An extension spring pulls between a rover's frame and the rear leg of its suspension. Its upper end hangs on this piece, beside a post of the frame.

- The post is a vertical 20 mm plastic pipe. An M5 button-head screw crosses it horizontally, with a head 9.5 mm in diameter.
- The spring's end is a closed loop of 1.1 mm wire, 8.04 mm inside. It must hang 14 mm out from the post's side and be free to swing as the leg moves.
- The pull is at most 25 N, square to the screw.
- The spring must come off when the screw is taken out.
- Dusty and dry. Four a year.

I make it a stepped sleeve on the M5 screw, turned from aluminium bar in one clamping. The bore is 5.2 mm.

The body is 12 mm in diameter and 12.5 mm long, and stands the loop off from the post. Then comes a 7.5 mm neck, 3 mm long, whose middle lies at the 14 mm asked for. Along the screw the wire has room there, and round the neck the loop has 0.54 mm of play. An 8 mm neck would leave it only 0.04 mm. A bent wire loop and plain turning both vary by more than that, so it might bind or not go on at all. The 7.5 mm neck leaves a wall of 1.15 mm round the bore. On one side the body's shoulder keeps the loop in place, on the other the screw's head, which is wider than the loop's inside. No second flange is needed, and with the screw out the loop slides off.

The pull makes 25 x 14 = 350 N mm at the post. Even if the screw's core carried all of it, that would be about 55 MPa.

The part in CadQuery (millimetres):

```python
"""Spring spool."""

import cadquery as cq

PIPE_D = 20
PIPE_R = PIPE_D / 2
LEG_GAP = 24
SPOOL_D, SPOOL_NECK = 12, 7.5  # the spring's loop is 8.04 inside, and needs play to swing

SPOOL_L = LEG_GAP - PIPE_R + 1.5
edge = 0.3

result = (
    cq.Workplane("XY")
    .circle(SPOOL_D / 2)
    .extrude(SPOOL_L - 3)
    .faces(">Z")
    .workplane()
    .circle(SPOOL_NECK / 2)
    .extrude(3)
    .faces("<Z or >Z")
    .edges()
    .chamfer(edge)
    .faces(">Z")
    .workplane()
    .hole(5.2)
)
```
